On each side of a toy robot a crank, turning at 23 rpm, rocks a lever through 28 degrees; the piece that connects them is wanted, 200,000 a year. Take the crank gear's outer face as datum. Its crank pin, of acetal, is 3.6 mm across, split and barbed, with the barb 4.2 mm across, its underside 5.15 mm and its tip 6.45 mm above the datum. The lever, of ABS, offers a 3.75 mm eye, 7.6 mm across its outside and 13.8 mm from the crank pin, whose near face lies 2.7 mm up; the eye is 2.8 mm thick and opens behind into a 4.9 mm room that ends 6.9 mm up. Push and pull reach 6 N. A child snaps it on by hand, and no loose pin or clip may be needed.

No loose pin is allowed, so the link carries its own split pin for the lever and a snap-in hole for the crank. The split pin's prongs must spring back, and the joints run dry: moulded acetal suits both. The crank pin is acetal too, and that pair wears faster than a mixed one, but 6 N on 3.6 x 4.85 mm is only 0.34 MPa, at 4 mm/s.

The crank end is 6.8 mm thick. Its 3.75 mm hole is 4.85 mm long, which leaves the link 0.3 mm of end play under the barb, 0.15 mm at each face, and then widens to 4.9 mm so that the barb is sunk. At the lever end the body steps down to 2.4 mm, so the lever's eye lies beside it.

The short pin there gets its 4.1 mm prongs by starting in a well below that face. They stand to either side of the line of pull, so 6 N bends them edgewise: at 2.55 mm from the slot's root that is 15 N mm, about 7 MPa.

A pocket between the pivots leaves a 1.2 mm skin and avoids a thick lump there. The ring round the crank hole stays 3.9 mm thick: gate it there and pack it long, or it sinks and pulls the hole out of round. Two openings beside the pin let the core form the barbs' undersides.

The model, in build123d:

```python
"""Link. From the crank pin at the origin to the lever's pin on +x.

z = 0 is the link's face toward the crank gear, 0.15 above the brief's datum; z points away from the gear.
"""

import math
from build123d import *

TOP = Plane.XY
FRONT = Plane.XZ
ADD = Mode.ADD
CUT = Mode.SUBTRACT
O = (0, 0)


def eye(u, v, r):
    """A round end of an outline, given by its centre. Other nodes are corners: (u, v) or (u, v, radius)."""
    return u, v, r, "centre"


def polar(at, length, angle):
    return at[0] + length * math.cos(math.radians(angle)), at[1] + length * math.sin(math.radians(angle))


def heading(a, b):
    return math.degrees(math.atan2(b[1] - a[1], b[0] - a[0]))


def rect(u0, u1, v0, v1, *radius):
    return [(u0, v0, *radius), (u1, v0, *radius), (u1, v1, *radius), (u0, v1, *radius)]


DRAFT, SHUT_OFF = 0.6, 3  # on the plastic, and on a window's sides where steel shuts on steel
WALL = 1.2
COVE = WALL / 2
PIN = 3.6
PLAY = 0.15  # on the diameter of a running pin
END_PLAY = 0.15
BARB_R = 2.1
BARB_L = 1.3
SLOT = 1.3
SPLIT_L = 4.1  # from a slot's root to the catch: each prong gives 0.32, at about 3% of strain
BARB_ROOM = 4.9
BARB_WINDOW = [(1, -1.1), (2.55, -1.1), (2.8, -0.4), (2.8, 0.4), (2.55, 1.1), (1, 1.1)]  # from the pin's axis, at the catch
WELL_D = 5.6  # round the foot of a short split pin
OUTER_W = 3
CRANK = (31.4, 34.3)
GEAR_X = 16.7  # from the robot's middle to the crank gear's inner face
FLANGE_Z = OUTER_W + 0.2
FLANGE_T = 1.2
THROW, CRANK_ANGLE = 5, -38
CRANK_PIN = polar(CRANK, THROW, CRANK_ANGLE)
LINK_PIN = (35.3, 45)
LINK_L = math.dist(CRANK_PIN, LINK_PIN)
LINK_X, LINK_BODY_T, LINK_EYE_T = GEAR_X + FLANGE_Z + FLANGE_T + END_PLAY, 6.8, 2.4
LINK_CATCH_X = 26.6
CRANK_PIN_LEVELS = (FLANGE_Z, FLANGE_Z + FLANGE_T, LINK_CATCH_X + END_PLAY - GEAR_X - 0.5)
LINK_PIN_LEVELS = (0, LINK_EYE_T, LINK_CATCH_X + END_PLAY - LINK_X)
LINK_CRANK_CATCH = CRANK_PIN_LEVELS[2] + GEAR_X - END_PLAY - LINK_X


def outline(nodes, inset=0.0):
    """A closed face through corners and round ends, moved inward by inset."""
    if sum(a[0] * b[1] - b[0] * a[1] for a, b in zip(nodes, nodes[1:] + nodes[:1])) < -1e-9:
        nodes = nodes[::-1]
    sides = []
    for a, b in zip(nodes, nodes[1:] + nodes[:1]):
        ra, rb = (n[2] if len(n) == 4 else 0 for n in (a, b))
        angle = math.radians(heading(a, b)) - math.asin((rb - ra) / math.dist(a[:2], b[:2]))
        along, out = Vector(math.cos(angle), math.sin(angle)), Vector(math.sin(angle), -math.cos(angle))
        sides.append((Vector(*a[:2]) + out * (ra - inset), along, out))
    joints = []
    for node, (p, d, n), (q, e, m) in zip(nodes, sides[-1:] + sides, sides):
        turn = math.atan2(d.cross(e).Z, d.dot(e))
        if len(node) == 4:
            centre, r = Vector(*node[:2]), node[2] - inset
            joints.append((centre + n * r, centre + n.rotate(Axis.Z, math.degrees(turn) % 360 / 2) * r, centre + m * r))
            continue
        corner = p + d * ((q - p).cross(e).Z / d.cross(e).Z)
        if len(node) == 2:
            joints.append((corner, None, corner))
            continue
        r = max(node[2] - math.copysign(inset, turn), 0.15)
        back = r * math.tan(abs(turn) / 2)
        joints.append((corner - d * back, corner + (e - d).normalized() * r * (1 / math.cos(turn / 2) - 1), corner + e * back))
    edges = []
    for (start, middle, end), following in zip(joints, joints[1:] + joints[:1]):
        if middle is not None:
            edges.append(Edge.make_three_point_arc(start, middle, end))
        edges.append(Edge.make_line(end, following[0]))
    return Face(Wire(edges))


def lean(length):
    return abs(length) * math.tan(math.radians(DRAFT))


def shut_off(length):
    return abs(length) * math.tan(math.radians(SHUT_OFF))


def pad(nodes, a, b, plane=TOP, mode=ADD, bevel=0.0, inset=0.0):
    """An outline raised from level a to level b, narrowing by the draft; bevel breaks the edge at b."""
    levels = [(a, inset), (b, inset + lean(b - a) + bevel)]
    if bevel:
        levels.insert(1, (b - math.copysign(bevel, b - a), inset + lean(abs(b - a) - bevel)))
    return loft([plane.offset(h) * outline(nodes, i) for h, i in levels], ruled=True, mode=mode)


def prism(nodes, a, b, plane=TOP, mode=ADD):
    return extrude(plane.offset(a) * outline(nodes), b - a, dir=plane.z_dir, mode=mode)


def turned(profile, at=(0, 0), plane=TOP, mode=ADD, arc=360, start=0):
    """A profile of (radius, level) revolved about the normal through at."""
    place = plane.location * Pos(*at)
    return revolve(place * Rot(90, 0, 0) * Rot(0, start, 0) * outline(profile), Axis.Z.located(place), arc, mode=mode)


def stud(at, d, a, b, plane=TOP, mode=ADD, bevel=0.0):
    """A round boss or hole, d across at level a and narrowing toward b."""
    r = d / 2 - lean(b - a)
    tip = [(r + lean(bevel), b - math.copysign(bevel, b - a)), (r - bevel, b)] if bevel else [(r, b)]
    return turned([(0, a), (d / 2, a), *tip, (0, b)], at, plane, mode)


def hole(at, d, a, b, plane=TOP, lead=0.3, taper=True):
    """A cored hole with a lead-in at its mouth a."""
    throat = a + math.copysign(lead, b - a)
    turned([(0, a), (d / 2 + lead, a), (d / 2 - taper * lean(lead), throat), (d / 2 - taper * lean(b - a), b), (0, b)], at, plane, CUT)


def pivot_hole(at, a, catch, b, plane=TOP):
    """A running hole entered at a, which narrows as its split pin does, with room for the barbs from catch on to b."""
    hole(at, PIN + PLAY, a, catch, plane)
    if b != catch:
        stud(at, BARB_ROOM, b, catch, plane, CUT)


def barb_windows(at, floor, catch, plane=TOP, turn=0):
    """The two openings under a split pin's barbs, through which the core forms them. Their free sides lean as shut-offs."""
    floor -= COVE
    height, inner = catch - floor, PIN / 2 - 0.08
    blade = Solid.make_loft([(Pos(0, 0, h) * outline(BARB_WINDOW, -shut_off(catch - h))).outer_wire() for h in (floor, catch)], True)
    blade = blade.cut(Solid.make_cone(inner - lean(height), inner, height, Plane.XY.offset(floor)))
    return [plane.location * Pos(*at) * Rot(0, 0, turn + a) * blade for a in (0, 180)]


def slit(at, root, tip, plane=TOP, turn=0, reach=2.3):
    """The slot between two prongs, round at its root."""
    half, mouth = SLOT / 2, SLOT / 2 + lean(tip - root)
    across = Plane(plane.location * Pos(*at) * Rot(0, 0, turn) * FRONT.location)
    prism([(-mouth, tip), (-half, root, 0.55), (half, root, 0.55), (mouth, tip)], -reach, reach, across, CUT)


def split_pin(at, floor, root, catch, plane=TOP, turn=0, prongs=SPLIT_L):
    """A pivot pin on a wall from floor to root, solid up to its two barbed prongs. A short pin stands in a well."""
    foot = min(root, catch - prongs - 0.1)
    if foot < root:
        stud(at, WELL_D, root, foot, plane, CUT)
    stud(at, PIN + 2 * lean(root - foot), foot, catch + BARB_L, plane, bevel=0.25)
    for a in (turn - 30, turn + 150):
        turned([(1.2, catch), (BARB_R, catch), (BARB_R - 0.02, catch + 0.3), (1.5, catch + BARB_L), (1.2, catch + BARB_L)], at, plane, arc=60,
            start=a)
    slit(at, catch - prongs, catch + BARB_L, plane, turn)
    add(barb_windows(at, floor, catch, plane, turn), mode=CUT)


with BuildPart() as p:
    pad([eye(0, 0, 5.8), (6, -6.6, 15), eye(LINK_L, 0, 4.8), (6, 6.6, 15)], 0, LINK_BODY_T, bevel=1.2)
    prism([(LINK_L - 5.6, LINK_BODY_T), (LINK_L - 4.4, LINK_EYE_T), (LINK_L + 6, LINK_EYE_T), (LINK_L + 6, LINK_BODY_T)], -8, 8, FRONT, CUT)
    pad(rect(3.5, LINK_L - 6.7, -4.6, 4.6, 1.5), 0, LINK_BODY_T - WALL, mode=CUT)
    pivot_hole(O, 0, LINK_CRANK_CATCH, LINK_BODY_T)
    split_pin((LINK_L, 0), *LINK_PIN_LEVELS, turn=90)

result = p.part
```
